A rover carries a removable drilling cage on its nose. One cross member hangs the cage on the chassis; one is built a year.

Measure from the rover's centre line and from the flat tops of the two chassis posts.

- The posts are 20 mm square, centred at ±245 mm, each with an M6 thread in its top.
- The cage's two top rails, 20 mm square tube with a 1.5 mm wall, meet the front face at ±100 mm, centred 10 mm above the post tops. Two uprights of the same tube join from below at ±100 mm. An M5 screw holds each upright to the chassis, 146.5 mm below the post tops.
- Two arms of that tube run back from ±245 mm.
- The rails, uprights and arms are aluminium and are welded on.
- When soil pushes the drill up with 250 N, each top rail brings 125 N upward and 210 N rearward.
- The cage is taken off between contest tasks, with hex keys: from above at the posts, from the front at the uprights.

Matching the neighbours' 20 × 20 × 1.5 mm tube gives flush faces and equal walls to weld. The beam is 510 mm long, sawn from 6061-T6.

Between post and rail the lever is 145 mm, so the loads bend it by 18 Nm upward and 30 Nm rearward. With a section modulus of 637 mm³ the corner sees about 76 MPa. Next to a weld this alloy yields at roughly 100 MPa, so the margin is modest and the joint deserves a load test.

At each post, a 12 mm hole in the top wall lets the M6 screw's head through, and a 6.6 mm hole in the bottom wall takes its shank. The head bears on the bottom wall alone, so tightening can't crush the tube. These holes are drilled after welding, when the cage has finished pulling.

The part in FreeCAD (millimetres):

```python
"""Carrier beam. It starts at x = 0, so the rover's centre line is at x = 255; z = 0 is the middle of the tube, 10 above the post tops."""

import FreeCAD as App
import Part
from FreeCAD import Vector

CLEAR = {2.9: 3.3, 3: 3.4, 4: 4.5, 4.2: 4.6, 5: 5.5, 6: 6.6, 8: 9}
TUBE, TUBE_WALL = 20, 1.5
INNER_X = 255
POST_X = INNER_X - TUBE / 2
ACCESS_D = 12
X, Z = Vector(1, 0, 0), Vector(0, 0, 1)


def inner_screw_holes(at, face, d):
    """The screw's head goes in by that face, and bears on the far wall only."""
    return [(at, face, ACCESS_D, TUBE_WALL), (at, -face, CLEAR[d], TUBE_WALL)]


HALF = TUBE / 2
start, end = -INNER_X, INNER_X
holes = inner_screw_holes(POST_X, Z, 6) + inner_screw_holes(-POST_X, Z, 6)

length = end - start
bore = TUBE - 2 * TUBE_WALL
tube = Part.makeBox(length, TUBE, TUBE, Vector(0, -HALF, -HALF))
tube = tube.cut(Part.makeBox(length, bore, bore, Vector(0, -bore / 2, -bore / 2)))
for at, face, d, depth in holes:
    tube = tube.cut(Part.makeCylinder(d / 2, depth, X * (at - start) + face * HALF, -face))

result = tube
Part.show(result)
```
